- Carries the wrist-yaw joint on the output of the wrist-pitch joint; swings ±45°.
- Datum: wrist centre; pitch axis x, yaw axis y (back), z up.
- Pitch joint: housing face at x = -21.5. Toward +x a 16 mm bearing stands out 1.5 (only its 10.2 mm inner ring turns; round it, out to 13.8 mm, the shield is sunk 0.3), and an 8 mm shaft 2.4, with two M2 threads 4.4 apart along y. A fixed 2 mm stop pin at y = 9.7 stands out 2.3.
- Yaw joint: its side flat is at x = -11.5. M2 threads at y 15.5, z ±3.5; 2 mm pin holes at y 11.9, z ±3.5. The grip turns behind y = 21.
- Overhead, a fixed 45° face rises from (x -21.5, z 17.5) to (x -12.5, z 26.5).
- Must resist 5 N m on either stop. As much from the stops of the yaw joint and of the forearm's roll joint passes through it, about y and about z.
- Used on both arms: 400 a year.

Two joints at right angles leave 10 mm between them, and the link fits in that gap. It is milled from 6061-T6: a round boss on the pitch axis and an arm that runs back to a pad on the yaw joint's flat.

The boss is 6 mm thick. It has a land for the turning ring, an 8 mm pilot, two M2 screws in a well, and a groove that meets the stop pin at ±45°. The groove lies at the root of the arm, so the 3.5 mm pad starts there too and leaves 7 mm of metal behind the groove's middle.

The arm itself is 5 mm thick and stops at x = -20. At 45° its end rises to about z = 18.3. The slanted face is at 19 there; at x = -21 it would be at 18 and they would touch.

The weakest section lies just before the pad, at y = 8.5: it is 19.5 mm wide, but 13.8 mm of that is only 3.5 mm thick. The roll joint's 5 N m, about z, bends it to roughly 140 MPa, half the yield of 6061-T6. The yaw joint's twists it to roughly 70 MPa in shear, if it is taken as 3.5 mm thick throughout. The pitch stop's acts in the plane of the arm and bends it to under 20 MPa; two pins in the pad take that torque.

CAD program (build123d, mm):

```python
"""Wrist link."""

import math
from build123d import *

TRIGGER_Y, TRIGGER_Z = 50, -69  # from the wrist
RANGES = {"J1": (-80, 200), "J2": (-10, 190), "J3": (-90, 90), "J4": (0, 140), "J5": (-90, 90), "J6": (-45, 45), "J7": (-90, 90), "trigger": (0, 35)}
CLEAR = {2: 2.2, 3: 3.4, 4: 4.5}
COUNTERBORE = {2: 4.2, 3: 6.2, 4: 8}
LEAD_IN = 0.3
DOWEL_D = 2
DOWEL_DEPTH = 3.2
MODULE_FLATS = 23
FLAT_HOLE_Z, FLAT_HOLE_PITCH = 5, 7
FLAT_GRIP = 5
DOWEL_ROW = 3.6  # from the screws in a housing's flat to the two pins beside them
BEARING_BORE = 8
GAP = 0.5  # between the housing and the piece that it carries
LAND_D, LAND_DEPTH, RELIEF_D, RELIEF_DEPTH = 11.2, 1, 17.2, 1.3  # the lower bearing stands out into that piece, whose land bears on the inner ring
ROTOR_STUB = 0.9
ROTOR_SPOTS, ROTOR_WELL_D = [(-2.2, 0), (2.2, 0)], 10
ROTOR_GRIP = 4
PIN_D = 2
PIN_R = 9.7
GROOVE_W, GROOVE_DEPTH = 2.5, 2.5  # stop groove; its floor clears the longest pin of ISO 8734
PILOT_ROOM = 0.4  # under the rotor's end, so that the screws clamp the inner rings even at the narrowest width of ISO 492
PILOT_DEPTH, PILOT_LEAD_IN = LAND_DEPTH + ROTOR_STUB + PILOT_ROOM, 0.2
BOSS_D = 23
J1_FACE, J2_FACE = 22, 8
LINK_END = 19.5
LINK_PAD_FROM = 8.5
J3_FACE, J4_FACE = 18.5, 0
J5_FACE, J6_FACE, J7_FACE = 33, 21.5, 20.5
WRIST_FACE, WRIST_HALF, WRIST_ARM_T = 15, 7, 5
TRIGGER_FACE = 2.5
TRIGGER_OVERRUN = 3  # degrees by which the trigger's stop groove outruns its range, since the pulled trigger seats on the grip first
UP, DOWN, LEFT, RIGHT, FRONT, BACK = (0, 0, 1), (0, 0, -1), (-1, 0, 0), (1, 0, 0), (0, -1, 0), (0, 1, 0)
ON_BASE = (Align.CENTER, Align.CENTER, Align.MIN)


def facing(origin, way, x_dir=None):
    """A place whose z axis points that way."""
    return Plane(origin, x_dir=x_dir or (UP if way in (LEFT, RIGHT) else RIGHT), z_dir=way).location


def z_of(place):
    return Plane(place).z_dir


def pattern(place, spots):
    return [place * Pos(x, y) for x, y in spots]


def module_place(joint, side=1):
    """Where a joint's module lies, from the centre of its shoulder, elbow or wrist. Its x axis points to the stop pin."""
    origin, way, pin = {
        "J1": ((-J1_FACE, 0, 0), LEFT, UP),
        "J2": ((0, J2_FACE, 0), BACK, (0, 0, -side)),
        "J3": ((0, 0, J3_FACE), UP, LEFT),
        "J4": ((J4_FACE, 0, 0), RIGHT, BACK),
        "J5": ((0, 0, J5_FACE), UP, RIGHT),
        "J6": ((-J6_FACE, 0, 0), LEFT, BACK),
        "J7": ((0, J7_FACE, 0), FRONT, UP),
        "trigger": ((TRIGGER_FACE, TRIGGER_Y, TRIGGER_Z), LEFT, DOWN),
    }[joint]
    return facing(*[(side * x, y, z) for x, y, z in (origin, way, pin)])


def joint_axis(joint, side=1):
    return {"J2": (0, -side, 0), "J3": (0, 0, side), "J5": (0, 0, side), "J7": (0, -side, 0)}.get(joint, LEFT)


def output_face(joint):
    """The face of the driven piece that looks at its module."""
    return module_place(joint) * Pos(0, 0, -GAP)


def groove_arc(joint):
    """Start and size of the stop groove's centre line, so that the pin meets its ends at the ends of the range; the pulled trigger seats first."""
    sense = z_of(module_place(joint)).dot(Vector(joint_axis(joint)))
    first, last = RANGES[joint]
    low, high = sorted(-sense * angle for angle in (first - TRIGGER_OVERRUN if joint == "trigger" else first, last))
    play = math.degrees((GROOVE_W - PIN_D) / 2 / PIN_R)
    return low + play, high - low - 2 * play


def rotor_screws(module):
    return pattern(module * Pos(0, 0, -GAP - ROTOR_GRIP) * Rot(180, 0, 0), ROTOR_SPOTS)


def flat_screws(unit, way, grip=FLAT_GRIP, z=FLAT_HOLE_Z, flats=MODULE_FLATS):
    """The two screws that go into the flat of a housing which faces that way."""
    middle = unit.position + z_of(unit) * z + Vector(way) * (flats / 2 + grip)
    return pattern(facing(middle, way, z_of(unit)), [(0, -FLAT_HOLE_PITCH / 2), (0, FLAT_HOLE_PITCH / 2)])


def flat_dowels(unit, way):
    """Where two pins cross that flat."""
    return flat_screws(unit, way, 0, FLAT_HOLE_Z + DOWEL_ROW)


def shifted(places, z):
    return [place * Pos(0, 0, z) for place in places]


def flipped(places):
    return [place * Rot(180, 0, 0) for place in places]


def holes(places, d, depth, above=0):
    """Round holes that go depth into each place's -z, and clear what lies up to above over it."""
    with Locations(*shifted(places, -depth)):
        Cylinder(d / 2, depth + above, align=ON_BASE, mode=Mode.SUBTRACT)


def lead_in(places, d, size=LEAD_IN):
    with Locations(*shifted(places, -size)):
        Cone(d / 2, d / 2 + size, size, align=ON_BASE, mode=Mode.SUBTRACT)


def counterbored(screws, size, grip, deep, clear=None):
    holes(screws, clear or CLEAR[size], grip)
    holes(screws, COUNTERBORE[size], 0, deep)


def dowel_holes(places):
    holes(places, DOWEL_D, DOWEL_DEPTH)


def tangent_point(radius, x, y):
    """Where the upper tangent from (x, y) touches a circle about the origin."""
    angle = math.atan2(y, x) + math.acos(radius / math.hypot(x, y))
    return radius * math.cos(angle), radius * math.sin(angle)


def tangent_arm(radius, end, half, corner=1.5):
    """A circle with an arm along +x whose sides are tangent to it, and whose end is 2 x half wide."""
    x, y = tangent_point(radius, end, half)
    with BuildSketch() as outline:
        Circle(radius)
        Polygon((x, -y), (end, -half), (end, half), (x, y), align=None)
        fillet(outline.vertices().group_by(Axis.X)[-1], corner)
    return outline.sketch


def stop_groove(joint):
    face = output_face(joint)
    with BuildSketch() as groove:
        with BuildLine(mode=Mode.PRIVATE):
            arc = CenterArc((0, 0), PIN_R, *groove_arc(joint))
        SlotArc(arc, GROOVE_W)
    extrude(face * groove.sketch, -GROOVE_DEPTH, dir=z_of(face), mode=Mode.SUBTRACT)


def output_seat(joint, well):
    """What every driven link has: a land for the lower inner ring, the rotor's pilot, two screws at the bottom of a well, and the stop groove."""
    face = output_face(joint)
    holes([face], RELIEF_D, LAND_DEPTH)
    with BuildSketch() as relief:
        Circle(RELIEF_D / 2)
        Circle(LAND_D / 2, mode=Mode.SUBTRACT)
    extrude(face * relief.sketch, -RELIEF_DEPTH, mode=Mode.SUBTRACT)
    holes([face], BEARING_BORE, PILOT_DEPTH)
    lead_in([face * Pos(0, 0, -LAND_DEPTH)], BEARING_BORE, PILOT_LEAD_IN)
    holes(rotor_screws(module_place(joint)), CLEAR[2], ROTOR_GRIP)
    holes([face * Pos(0, 0, -ROTOR_GRIP)], ROTOR_WELL_D, well)
    stop_groove(joint)


def link_pad(joint, face, half):
    """The pad of a shoulder or wrist link, to which the next module is pinned and screwed by its flat."""
    with BuildSketch() as pad:
        with Locations(((LINK_PAD_FROM + LINK_END) / 2, 0)):
            RectangleRounded(LINK_END - LINK_PAD_FROM, 2 * half, 1.5)
    extrude(Plane.YZ.offset(-face) * pad.sketch, face - MODULE_FLATS / 2)
    counterbored(flat_screws(module_place(joint), LEFT), 2, FLAT_GRIP, J1_FACE)
    dowel_holes(flipped(flat_dowels(module_place(joint), LEFT)))


with BuildPart() as link:
    extrude(Plane.YZ.offset(-WRIST_FACE) * tangent_arm(BOSS_D / 2, LINK_END, WRIST_HALF), -WRIST_ARM_T)
    with BuildSketch(Plane.YZ.offset(-WRIST_FACE)):
        Circle(BOSS_D / 2)
    extrude(amount=WRIST_FACE + GAP - J6_FACE)
    link_pad("J7", WRIST_FACE, WRIST_HALF)
    output_seat("J6", J6_FACE)

result = link.part
```
